A motorcycle side stand turns on this pin, which is pushed up from below through a frame yoke.

- Yoke: two 6 mm ears, 45 mm apart. Each holds a flanged bushing with a 9.7 mm bore and a 0.9 mm flange on the ear's outer face, 58.8 mm over both flanges.
- The lower flange's bore opens to 11.9 mm at its mouth, with a 1.1 mm radius.
- Between the ears turns a barrel, 43 mm long, with a 9.75 mm bore.
- Load: 6.8 kN at the middle of each ear, in opposite directions; the barrel takes it up just inside its ends.
- The pin must rock about 2° with its bushings, so it needs at least 1 mm of end play.
- A clip of 1.6 mm wire secures the upper end: a straight leg through the pin, and a ring of 9.6 mm inside diameter round its end.
- Rain, road salt, yearly grease. 30,000 a year.

Bending decides the diameter. From the ear's middle to just inside the barrel is about 6 mm, so 6.8 kN makes 41 N m. On 9.5 mm that is 485 MPa, which calls for a hardened boron steel, 23MnB4; 9.5 mm also leaves 0.2 mm of play in the bushings.

The pin is cold headed, then cross drilled, hardened and zinc plated. The head is 12.7 mm across, which leaves a flat seat 0.4 mm wide round the bushing's 11.9 mm mouth. The 0.5 mm radius under the head sits inside that mouth.

The shank is 64.5 mm long with a 2.6 mm hole 4 mm from its tip. With the clip pushed to the outer side of the hole, 60.2 mm is free between head and wire, 1.4 mm more than the stack. A 1 mm chamfer leads the pin through the bores and lets the clip's ring ride up.

The model, in CadQuery:

```python
"""Clevis pin, drawn head up, so upside down from its place in the yoke; z = 0 is the face under the head."""

import cadquery as cq

PIN_D, PIN_L, PIN_CHAMFER = 9.5, 64.5, 1
PIN_HEAD_D, PIN_HEAD_H, PIN_HEAD_R, PIN_NECK_R = 12.7, 3.5, 1, 0.5
CROSS_D, CROSS_FROM_TIP = 2.6, 4

head = cq.Workplane("XY").circle(PIN_HEAD_D / 2).extrude(PIN_HEAD_H)
shank = cq.Workplane("XY").circle(PIN_D / 2).extrude(-PIN_L)
cross_hole = (
    cq.Workplane("XZ", origin=(0, 0, CROSS_FROM_TIP - PIN_L))
    .circle(CROSS_D / 2)
    .extrude(PIN_D, both=True)
)

pin = head.union(shank)
pin = (
    pin.edges("%CIRCLE")
    .edges(cq.selectors.RadiusNthSelector(0))
    .edges(">Z")
    .fillet(PIN_NECK_R)
)
pin = pin.faces(">Z").edges().fillet(PIN_HEAD_R)
pin = pin.faces("<Z").edges().chamfer(PIN_CHAMFER)

result = pin.cut(cross_hole)
```
